One of four corner posts on a cutter's carriage, ten a year, also carries the M12 x 1 sensor, 60 mm long with a 4 mm range, that sees the wire frame at its top. Heights count from the underside of the 50 mm high side beam to whose outer face the post is welded: an end tie sits on the post at 664 mm, a guide bar is held by cross screws in 14 mm tubes at 109 and 584 mm, 28.5 mm out from the beam's face, the sensor needs places at 339, 379, 419 and 459 mm, and an M5 cable clip goes on the inner face at 517 mm. The frame's shoes pass 42.5 mm out from the beam's face and pull the post inward with up to 1.55 kN, up to 340 mm up.

The shoes pass 42.5 mm from the beam, so a 40 mm square tube leaves 2.5 mm, and a sensor flush with its outer face sees them within its 4 mm. I saw it from 40 x 4 mm S235 tube, 695 mm long. It reaches 31 mm below the beam, so the beam's whole height can be welded.

The pull bends it above the beam with 1550 x 290 = 450 N m. On a section modulus of 5800 mm³, with the rounded corners, that is 78 MPa, even without help from the end tie.

The four sensor holes are tapped through both walls, each in one pass with the feed locked to the spindle: the tap leaves the first wall before it reaches the second, and threads out of step would jam the sensor. The second wall steadies the 60 mm body, and changing the height means moving the sensor by one hole. The cross holes are 14.2 mm, right through, for tubes that keep the screws from crushing the post. An M5 thread, also through both walls, takes the cable clip.

CAD program (CadQuery, mm):

```python
"""Sensor post."""

import cadquery as cq

CLIP_TAB = 18
BEAM_Y = 355
BEAM_T = 15
POST_CLIP = (17, 1180)
CUT_X, POST_X, POST, POST_WALL, POST_Z = 316, 319, 40, 4, (650, 1345)  # POST_X: from the cut to a post's outer face
POST_Y = BEAM_Y + BEAM_T
BAR_Y = 398.5
BAR_SCREWS = (790, 1265)
SLEEVE_D = 14  # the bars' screws clamp through tubes welded into the posts
SENSOR_X, SENSOR_Z, SENSOR_HOLES = 14, 1100, (-80, -40, 0, 40)  # one hole for each length of stroke

POST_L, POST_CORNER = POST_Z[1] - POST_Z[0], 6
BAR_OFFSET = BAR_Y - POST_Y - POST / 2


def make_post():
    """It stands on z = 0, 31 below the side beam's underside; +y is its outer side."""
    inside = POST - 2 * POST_WALL
    bore = cq.Workplane("XY").rect(inside, inside).extrude(POST_L).edges("|Z").fillet(POST_CORNER - POST_WALL)
    bar_holes = (
        cq.Workplane("YZ")
        .pushPoints([(BAR_OFFSET, z - POST_Z[0]) for z in BAR_SCREWS])
        .circle((SLEEVE_D + 0.2) / 2)
        .extrude(POST / 2, both=True)
    )
    return (
        cq.Workplane("XY")
        .rect(POST, POST)
        .extrude(POST_L)
        .edges("|Z")
        .fillet(POST_CORNER)
        .cut(bore)
        .cut(bar_holes)
    )


middle = CUT_X - POST_X + POST / 2
sensor_holes = (
    cq.Workplane("XZ")
    .pushPoints([(SENSOR_X - middle, SENSOR_Z + z - POST_Z[0]) for z in SENSOR_HOLES])
    .circle(12 / 2)  # M12 x 1
    .extrude(POST / 2, both=True)
)
clip_hole = (
    cq.Workplane("XZ")
    .center(POST_CLIP[0] - middle, POST_CLIP[1] + CLIP_TAB - POST_Z[0])
    .circle(5 / 2)
    .extrude(POST / 2, both=True)
)

result = make_post().cut(sensor_holes).cut(clip_hole)
```
